- Purpose: carry the hydraulic valve bank at the rear of a slewing turret.
- Datum is the bank's middle. The bank weighs 38 kg and is 320 mm wide.
- Its feet have four holes for M10 bolts, 100 mm fore and aft and 145 mm to each side. The feet are 230 mm long and 30 mm wide, with the holes on their middle line.
- Two hose tails of 42 mm point down from it, 30 mm toward the turret and 120 mm to each side.
- The turret's upright back plate is 360 mm wide and 15 mm thick. Its inner face is 170 mm from the datum, and its top edge bears the part.
- Two brackets below, 50 mm to each side, reach 150 mm out from the back plate.
- Hammer shocks shake everything. 60 a year.

This is a bracketed plate with a modest load: 38 kg at 155 mm from the back plate is 58 N m, before shocks. I use 12 mm S355, mainly because the bank's bolts then find enough thread in the plate itself. The four holes are tapped M10, so nobody has to hold nuts from below.

The plate is 360 mm wide, like the back plate on whose top edge it is welded. It runs 310 mm out, to 140 mm past the bank's middle, so the feet end 25 mm inside its outer edge. Each hose hole cuts up to 20 mm into the seat of a foot, over 57 mm of its length; round the bolts the seat is whole.

Two 60 mm holes let the hose tails through with 9 mm of room all round. They stay clear of the brackets. The outer corners have a 25 mm radius. Laser cutting makes the whole outline and needs no bend.

The part in FreeCAD (millimetres):

```python
"""Shelf."""

import FreeCAD as App
import Part
from FreeCAD import Vector

BACK_X = 310
BACK_HALF = 180
SHELF_L = 310
SHELF_T = 12
BANK_X = 480
BANK_PORT = 30
BANK_FEED_Y = 120
BANK_BOLTS = [(x, y) for x in (-100, 100) for y in (-145, 145)]


def drill(part, points, d):
    """Through holes along Z in the part."""
    return part.cut([Part.makeCylinder(d / 2, SHELF_T + 2, Vector(x, y, -1)) for x, y in points])


x0, x1 = BACK_X - BANK_X, BACK_X + SHELF_L - BANK_X
shelf = Part.makeBox(x1 - x0, 2 * BACK_HALF, SHELF_T, Vector(x0, -BACK_HALF, 0))
corners = [e for e in shelf.Edges if e.CenterOfMass.x > x1 - 0.01 and e.BoundBox.ZLength > SHELF_T / 2]
shelf = shelf.makeFillet(25, corners)
shelf = drill(shelf, [(-BANK_PORT, y) for y in (-BANK_FEED_Y, BANK_FEED_Y)], 60)
shelf = drill(shelf, BANK_BOLTS, 10)

result = shelf
Part.show(result)
```
